Wheel centre for a toy farm trailer, with the look of a deep-dished truck wheel. There are six on each trailer, so 360,000 a year.

Measured inward from the wheel's outer face: the axle, a 4 mm steel wire, ends at 5.5 mm and is knurled over its last 16 mm. The wheel is pushed on from outside and must then withstand a pull of 90 N. The wire's end must not show or poke through. At 38 mm a fixed face stands beside the axle. The wheel should run up to it with about 0.5 mm of play, and touch it only close to the axle.

A rubbery tyre is stretched on. Its seat is 46.4 mm across and reaches from 0.8 to 24 mm, with a groove 0.9 mm deep at 18 mm. Each wheel carries about 5 N, in damp sand.

Pushing the wheel on and hiding the wire both point to a blind hub. I mould the rim in ABS, in one piece. The hub's bore stops 5.5 mm behind the outer face, under a closed cap. Over the knurl it is straight and 3.94 mm wide, so that the knurl bites along its full 16 mm. The pull of 90 N is then 90 / (π × 4 × 16) = 0.45 MPa; samples must confirm the grip. Farther in, the bore widens, which guides the wire and releases the mould's pin.

The hub runs on to 37.5 mm and meets the fixed face as a ring under 8 mm across, so it rubs little.

The tyre's seat is 46.6 mm across, slightly more than the tyre's own, with a bead 0.8 mm high at 18 mm. The mould parts at that bead: one half forms the dish with its eight nuts, the other the hub and six ribs behind the disc.

CAD program (FreeCAD, mm):

```python
"""Rim."""

import math

import FreeCAD as App
import Part
from FreeCAD import Vector

DRAFT = 0.6
RIM_R, RIM_W, BEAD_Z, BEAD = 23.3, 26, -18, 0.8
HUB_FLOOR, HUB_END, DISC_BACK = -5.5, -37.5, -11.8  # blind hub and back of the disc
AXLE_D, KNURL = 4, 16
GRIP = 0.06  # on the plain wire; the knurl, which stands about 0.25 over it and bites into the hub, is not drawn

ORIGIN, AXIS = Vector(0, 0, 0), Vector(0, 0, 1)


def polygon_face(points):
    return Part.Face(Part.makePolygon(points + points[:1]))


def round_edges(shape, r_min, r_max, z_min, z_max):
    """The circular edges with radius and height between the limits."""
    return [
        e for e in shape.Edges
        if isinstance(e.Curve, Part.Circle)
        and r_min < e.Curve.Radius < r_max
        and z_min < e.Curve.Center.z < z_max
    ]


def blade(outline, thick, root):
    """A plate in x and z, centred on y. It is thick at the height root and thins downwards by the draft."""
    slope = math.tan(math.radians(DRAFT))
    top, bottom = root + 5, root - 15
    y_top, y_bottom = thick / 2 + 5 * slope, thick / 2 - 15 * slope
    wedge = polygon_face([
        Vector(0, -y_top, top), Vector(0, -y_bottom, bottom), Vector(0, y_bottom, bottom), Vector(0, y_top, top),
    ]).extrude(Vector(RIM_R, 0, 0))
    plate = polygon_face([Vector(x, -thick, z) for x, z in outline]).extrude(Vector(0, 2 * thick, 0))
    return plate.common(wedge)


bore = (AXLE_D - GRIP) / 2
outline = [
    (0, -3.5), (7, -3.5), (7.4, -8), (12, -8), (13, -10), (20.6, -10), (21.4, 0), (RIM_R - 0.2, 0),  # cap and dish
    (RIM_R, BEAD_Z + 2.4), (RIM_R + BEAD, BEAD_Z + 0.5), (RIM_R + BEAD, BEAD_Z - 0.5), (RIM_R, BEAD_Z - 2.4),  # bead
    (RIM_R - 0.15, 1 - RIM_W), (RIM_R - 0.6, -RIM_W), (21.5, -RIM_W), (21.3, DISC_BACK), (12, DISC_BACK), (11, -9.8), (5.7, -9.8),
    (5.5, HUB_FLOOR), (4.2, HUB_FLOOR), (3.85, HUB_END), (bore + 0.3, HUB_END), (bore, HUB_FLOOR - KNURL), (bore, HUB_FLOOR),
    (0, HUB_FLOOR),
]
rim = polygon_face([Vector(x, 0, z) for x, z in outline]).revolve(ORIGIN, AXIS, 360)
rim = rim.makeFillet(0.7, round_edges(rim, 1, RIM_R, -4, 1))
rim = rim.makeFillet(0.8, round_edges(rim, 11.5, 21, DISC_BACK + 1, -1))

# wheel nuts
corners = [math.radians(60 * i) for i in range(6)]
nut = polygon_face([Vector(9.9 + 1.3 * math.cos(a), 1.3 * math.sin(a), -8) for a in corners]).extrude(Vector(0, 0, 1.4))
rim = rim.multiFuse([nut.rotated(ORIGIN, AXIS, 45 * i) for i in range(8)])

hole = Part.makeCylinder(1.3, 4, Vector(17, 0, -13))
for i in range(6):
    rim = rim.cut(hole.rotated(ORIGIN, AXIS, 30 + 60 * i))

# on the inner face
rib = blade([(3.2, -5), (6.4, -5), (6.4, -9), (11.5, -9), (12.5, -11), (22.2, -11), (22.2, -15), (3.2, -19)], 1.3, -5)
rim = rim.multiFuse([rib.rotated(ORIGIN, AXIS, 60 * i) for i in range(6)])

result = rim
Part.show(result)
```
